In a fraction collector, a nozzle travels along the inside of a channel-shaped arm. Your part hangs from the rail slider and carries the nozzle's block. Datum: the centre of the slider's downward face.

- Slider: 34.7 mm long; four M3 threads, 3.5 mm deep, 7.5 mm fore and aft and 10 mm to each side. The arm's web covers it from above.
- Lead screw: 13 mm below the datum, along the travel. Its nut has a 10.2 mm barrel, 10 mm long, and a 22 mm flange, 3.5 mm thick, with screw holes 8 mm above and below. Flange and collar stand 5 mm out at the rear. At the rear end stop, which is the arm's end plate, the slider must touch first. Round the lead screw this plate has a 22.4 mm hole for the motor, free to a depth of 4 mm.
- Nozzle block: 8 mm thick, on the left, with its nozzle 18 mm from the centre plane. Its two M3 screws are 6 and 14 mm below the datum, at mid-length.

The channel is 48 mm wide inside and 42 mm between its lips. Glass tubes pass 55 mm below. Loads are a few newtons. 600 a year.

One milled aluminium block can join slider, nut and nozzle, with all their faces cut true to each other. It weighs about 60 g.

The nozzle block puts the left face 14 mm from the centre, so the width is 28 mm. The length is 24 mm: half of that plus the nut's 5 mm makes 17 mm, just inside the slider's 17.35 mm, so the slider reaches the stop first. The heads of the nut's screws go about 1 mm past it, into the motor's hole.

The web above hides the slider, so its screws go in from below. The block is 41 mm high, and 6 mm counterbores let the heads seat 27 mm below the slider. M3 x 30 screws then enter the threads by 3 mm, without touching bottom. A 10.8 mm hole runs through for the nut's barrel and the lead screw, leaving 2.9 mm of wall to the slider's screws. Two M3 threads behind hold the nut, and two on the left hold the nozzle block. Those on the left are only 6 mm deep, to stay clear of the large hole.

CAD program (build123d, mm):

```python
"""Runner. The origin is 19 mm above the datum, at the top of the arm's web; x points right, y forward and z up."""

from build123d import *

X = Vector(1, 0, 0)
Y = Vector(0, 1, 0)
Z = Vector(0, 0, 1)
CUT = Mode.SUBTRACT
THREADS = {3: (0.5, 2.5), 4: (0.7, 3.3), 4.83: (0.794, 4.1), 5: (0.8, 4.2), 6: (1, 5), 6.35: (0.907, 5.5), 7.94: (1.058, 6.9), 10: (1, 9), 16: (1, 15)}
CLEAR = {3: 3.4, 4: 4.5, 5: 5.5}
RAIL_H = 13
SLIDER_HOLES = [(a, b) for a in (-7.5, 7.5) for b in (-10, 10)]  # along, across
AXIS_NUT_R = 8
ARM_H = 60
ARM_WEB = 6
FORMER_SCREWS = (-25, -33)
RUNNER_W, RUNNER_L, RUNNER_GRIP, REACH_Z = 28, 24, 27, -32


def block(xs, ys, zs, mode=Mode.ADD):
    with Locations([tuple(sum(span) / 2 for span in (xs, ys, zs))]):
        Box(*[abs(b - a) for a, b in (xs, ys, zs)], mode=mode)


def rods(points, way, d, length, mode=Mode.ADD):
    with Locations([Plane(Vector(p), z_dir=way).location for p in points]):
        Cylinder(d / 2, length, align=(Align.CENTER, Align.CENTER, Align.MIN), mode=mode)


def holes(points, way, *steps):
    """Holes from the points along a way; each step is a diameter and a depth."""
    for d, depth in steps:
        rods(points, way, d, depth, CUT)


def tapped(points, way, size, depth):
    pitch, core = THREADS[size]
    holes(points, way, (size, depth), (core, depth + 3 * pitch))


top, end = -ARM_WEB - RAIL_H, RUNNER_L / 2
with BuildPart() as runner:
    block((-RUNNER_W / 2, RUNNER_W / 2), (-end, end), (-ARM_H, top))
    holes([(0, -end, REACH_Z)], Y, (10.8, RUNNER_L))
    tapped([(0, -end, REACH_Z + s * AXIS_NUT_R) for s in (-1, 1)], Y, 3, 7.5)
    holes([(b, a, -ARM_H) for a, b in SLIDER_HOLES], Z, (6, ARM_H + top - RUNNER_GRIP))
    holes([(b, a, top) for a, b in SLIDER_HOLES], -Z, (CLEAR[3], RUNNER_GRIP + 2))
    tapped([(-RUNNER_W / 2, 0, z) for z in FORMER_SCREWS], X, 3, 6)

result = runner.part
```
